After a hoist motor's stator has been wound, an empty lane remains in each of its twelve slots, where the winding needle passed. Neighbouring coils belong to different phases of a 325 V drive, and only enamel keeps loose turns apart there. Design a piece to fill the lane. Quantity: 48,000 a year.

The lane is 2 mm wide and runs radially between two coils that fill 26.5 to 35.5 mm from the motor's axis along the middle of their teeth, and so 27.2 to 36.5 mm along the lane. Outside, the lined slot floor lies at 36.5 mm. Inside, the slot opens through a mouth 2.5 mm wide to the 48 mm bore, where a rotor of 47 mm diameter turns at 3,000 rpm.

The core is 45 mm long. The coils run side by side until 2.5 mm beyond each end, and then curve away from each other. The piece goes in from one end, by hand, before the stator is dipped in varnish. Windings may reach 130 °C.

The lane has parallel sides, so a flat strip fills it. I cut it from 2 mm aramid board on a steel-rule die. Aramid stands far more than 130 °C, soaks up varnish and is stiff enough to push in by hand. As thick as the lane is wide, it holds the turns against their teeth until the varnish sets.

It is 10.85 mm wide and reaches from the lined floor at 36.5 mm in to 25.65 mm. That is 1.5 mm past the innermost turns beside it, so two phases can't touch round its edge, and still 2.15 mm from the rotor. The slot's mouth is 0.5 mm wider than the strip is thick and won't stop it: only the turns' grip, and then the varnish, keep it there. So each strip is pushed out against the floor before the dip, and tried from the bore once the varnish has set, since a loose one could reach the rotor.

Its length is 45 + 2 × 6 = 57 mm. The coils part 2.5 mm beyond the core, so each end covers another 3.5 mm, where a slack turn could otherwise reach across.

The corners are rounded to 1.5 mm, so that they slide past the end of the slot's lining. That doesn't spare the enamel: the wires meet the edges between end and faces, and in a lane with no play square ones would scrape them. So the end that goes in first has a bevel 0.5 mm deep and 2 mm long on both faces, sanded along the board's edge before the strips are cut from it. Its tip is 1 mm thick and enters the lane with 0.5 mm to spare on each side. Once the strip is in place, the bevel lies 4 to 6 mm beyond the core, where the coils have already parted, so it takes nothing from their grip.

The part in OpenSCAD (millimetres):

```openscad
// Slot wedge. Pushed into the needle's lane after winding: it parts two phases, and holds their turns to the teeth.

$fn = 96;

STACK_X = [-17, 28];
STACK = STACK_X[1] - STACK_X[0];
SLOT_FLOOR = 36.75;
COIL_R = [26.5, 35.5];
LINER_T = 0.25;
LINER_LIP = 1.2;
NEEDLE_LANE = 2;
INNER_FLANGE = [1.5, 6];
BEVEL = [0.5, 2];  // depth and length, on both faces of the end that goes in first
SHOE_R = COIL_R[0] - LINER_T;

module rounded(w, h, r, centre = [0, 0]) {
    translate(centre)
        offset(r = r)
            square([w - 2 * r, h - 2 * r], center = true);
}

inner = SHOE_R - LINER_LIP / 2;
outer = SLOT_FLOOR - LINER_T;

difference() {
    linear_extrude(height = NEEDLE_LANE)
        rounded(outer - inner, STACK + 2 * INNER_FLANGE[1], 1.5, [(inner + outer) / 2, STACK / 2]);
    // The bevels, seen from the strip's long edge; they run on past its end and faces
    translate([0, -INNER_FLANGE[1], NEEDLE_LANE / 2])
        rotate([90, 0, 90])
            linear_extrude(height = outer + 1)
                for (side = [-1, 1])
                    polygon([[-BEVEL[1] / 2, side * (NEEDLE_LANE / 2 - 1.5 * BEVEL[0])],
                             [2 * BEVEL[1], side * (NEEDLE_LANE / 2 + BEVEL[0])],
                             [-BEVEL[1] / 2, side * (NEEDLE_LANE / 2 + BEVEL[0])]]);
}
```
